Job: join the neutral or earth wires of one circuit group in a distribution enclosure. 240,000 a year.
- Carries 63 A.
- Takes four outgoing wires to 10 mm² and, at each end, one wire to 25 mm² (a stranded core is about 6.5 mm across).
- Bought clamping screws: M4 × 12 with 8 mm heads for outgoing wires, M5 × 12 with 9.5 mm heads for the large ones, tightened to 2 N m. They come from the front.
- Holder: a plastic seat 64.3 mm long and 8.4 mm wide, with hooks 12.15 mm above its floor that reach 1.4 mm in at each end.
- Wires enter through one long side. There the holder covers the lowest 1.2 mm, and everything beyond 28.6 mm from the middle up to 6 mm high.
- Cores may pass right through; a wall behind stops them.

The holder leaves room for a plain bar of 64 × 8 × 12 mm, so drawn brass flat is sawn to length, drilled and tapped. C360 conducts well enough and cuts freely, which matters with twelve holes in each bar.

Outgoing ways are 5 mm wide at 9 mm pitch, which keeps 1 mm between the 8 mm heads. The end ways are 7 mm wide, 24 mm from the middle, so their chamfered mouths end at 27.8 mm, clear of the holder.

All ways lie over a 1.5 mm floor. That leaves 3.5 mm of height for the M5 thread. At 2 N m the screw pulls about 2 / (0.2 × 0.005) = 2,000 N, roughly 50 MPa of shear in the thread. The floor under a clamped core is to be tested.

The thinnest section, through an end way, is 96 − 56 − 17.5 = 22.5 mm², or about 22 after chamfers. 63 A then gives 2.9 A/mm².

CAD program (build123d, mm):

```python
"""Terminal bar."""

from build123d import *

SIDES = (-1, 1)
BAR_L, BAR_W, BAR_H, BAR_FLOOR, MOUTH = 64, 8, 12, 1.5, 0.3
WAYS, WAY_PITCH, WIRE_D, CLAMP_D = 4, 9, 5, 4  # outgoing wires to 10 mm2
FEED_X, FEED_D, FEED_CLAMP_D = 24, 7, 5  # at both ends, to 25 mm2: the supply, and the installer's loop to the next bar
WAY_XS, FEED_XS = [(i - (WAYS - 1) / 2) * WAY_PITCH for i in range(WAYS)], [side * FEED_X for side in SIDES]
WAY_KINDS = ((WAY_XS, WIRE_D, CLAMP_D), (FEED_XS, FEED_D, FEED_CLAMP_D))

with BuildPart() as bar:
    Box(BAR_L, BAR_W, BAR_H, align=(Align.CENTER, Align.CENTER, Align.MIN))
    for xs, wire_d, clamp_d in WAY_KINDS:
        wire_z = BAR_FLOOR + wire_d / 2
        with Locations(*[Location((x, -BAR_W / 2, wire_z), (90, 0, 0)) for x in xs]):
            CounterSinkHole(wire_d / 2, wire_d / 2 + MOUTH, counter_sink_angle=90)
        with Locations(*[(x, 0, BAR_H) for x in xs]):
            CounterSinkHole(clamp_d / 2, clamp_d / 2 + MOUTH, BAR_H - wire_z, counter_sink_angle=90)

result = bar.part
```
